A 12,000 rpm servo motor needs a pinion on its shaft that drives a filled-nylon wheel of 59 teeth, module 0.2 and 11.9 mm tip diameter, 6.85 mm away, at a reduction of 5.9. From the motor's face, the wheel lies at 1.25 to 2.05 mm, the 1 mm shaft ends at 2.45 mm with its last 1.3 mm knurled to 1.07 mm, and the pinion has room from 1.0 to 2.7 mm in a bore that narrows to 2.85 mm. It carries 2.83 mN m at stall; 50,000 are made a year in a shop whose finest hob is module 0.3.

A reduction of 5.9 from 59 teeth means ten teeth of module 0.2. The shop cannot hob these, so the teeth come ready-made on drawn brass pinion rod. The lathe only faces, chamfers, drills and parts it.

A profile shift of 0.4 thickens the roots of so small a gear and brings the tip diameter to 2.56 mm, which clears the bore by about 0.15 mm at its narrowest. The tooth force is small: 2.83 mN m on a 0.94 mm base radius is 3 N.

The bore is 1.0 mm, so the knurl's crests bite into it. Only 0.34 mm of brass lies between bore and tooth root, and the knurl's grooves take the metal that the crests push aside. The length of 1.3 mm equals the knurl and covers the wheel with 0.1 mm over on one side and 0.4 mm on the other.

CAD program (FreeCAD, mm):

```python
"""Motor pinion. A length of drawn pinion rod, pressed onto the motor's shaft.
z = 0 is the end toward the motor, 1.15 mm from the motor's face; Z points away from the motor."""

import math
import FreeCAD as App
import Part
from FreeCAD import Vector

FAST_CENTRES = 6.85
STAGE_1 = (0.2, 10, 59, 0.4, 2.56, 11.9, FAST_CENTRES)  # module, teeth of pinion and wheel, the pinion's profile shift, tip diameters of pinion and wheel, centre distance
PRESSURE_ANGLE = 20
PINION_CLEARANCE, WHEEL_CLEARANCE = 0.3, 0.2  # x module, between the root and the tip of the mating tooth
TOOTH_THINNING = 0.02  # x module, on each gear
MESH_PLAY = 0.02  # by which each centre distance exceeds that of the profile shifts
PINION_L, PINION_BORE, PINION_CHAMFER = 1.3, 1, 0.1


def polar(radius, angle):
    return Vector(radius * math.cos(angle), radius * math.sin(angle), 0)


def involute(angle):
    return math.tan(angle) - angle


def tip_radius(stage, pinion=False):
    return stage[4 if pinion else 5] / 2


def spline(points):
    curve = Part.BSplineCurve()
    curve.interpolate(points)
    return curve.toShape()


def teeth(stage, z, pinion=False):
    """Involute outline with fully rounded roots, at height z. A pinion has a gap on +X, a wheel a tooth on -X."""
    module, pinion_count, wheel_count, pinion_shift, *_, centres = stage
    pressure, both = math.radians(PRESSURE_ANGLE), pinion_count + wheel_count
    working = math.acos(module * both / 2 * math.cos(pressure) / (centres - MESH_PLAY))
    wheel_shift = both * (involute(working) - involute(pressure)) / (2 * math.tan(pressure)) - pinion_shift
    count, shift, clearance = (pinion_count, pinion_shift, PINION_CLEARANCE) if pinion else (wheel_count, wheel_shift, WHEEL_CLEARANCE)
    base, pitch = module * count / 2 * math.cos(pressure), 2 * math.pi / count
    root, tip = centres - tip_radius(stage, not pinion) - clearance * module, tip_radius(stage, pinion)
    half_tooth = (math.pi / 2 + 2 * shift * math.tan(pressure) - TOOTH_THINNING) / count + involute(pressure)
    # The flank runs by its roll angle, from where the root's round touches it to the tip.
    top = math.tan(math.acos(base / tip))
    round_bottom = lambda roll: base * (roll + math.tan((math.pi / 2 - (pitch / 2 - half_tooth + roll)) / 2))
    foot = min((top * k / 100 for k in range(5, 100)), key=lambda roll: abs(round_bottom(roll) - root))
    flank = [(base * math.hypot(1, roll), half_tooth - involute(math.atan(roll))) for roll in (foot + (top - foot) * k / 5 for k in range(6))]
    outline = []
    for k in range(count):
        middle = k * pitch + (pitch / 2 if pinion else math.pi)
        rising = [polar(r, middle - a) for r, a in flank]
        falling = [polar(r, middle + a) for r, a in reversed(flank)]
        outline += [
            spline(rising),
            Part.Arc(rising[-1], polar(tip, middle), falling[0]).toShape(),
            spline(falling),
            Part.Arc(falling[-1], polar(root, middle + pitch / 2), polar(flank[0][0], middle + pitch - flank[0][1])).toShape(),
        ]
    return Part.Face(Part.Wire(outline)).translated(Vector(0, 0, z))


tip = tip_radius(STAGE_1, pinion=True)
pinion = Part.makeCylinder(tip + 0.01, PINION_L)
pinion = pinion.makeChamfer(PINION_CHAMFER, [e for e in pinion.Edges if e.CenterOfMass.z > PINION_L - 0.01])
pinion = pinion.common(teeth(STAGE_1, 0, pinion=True).extrude(Vector(0, 0, PINION_L)))
pinion = pinion.cut(Part.makeCylinder(PINION_BORE / 2, PINION_L + 2, Vector(0, 0, -1)))

result = pinion
Part.show(result)
```
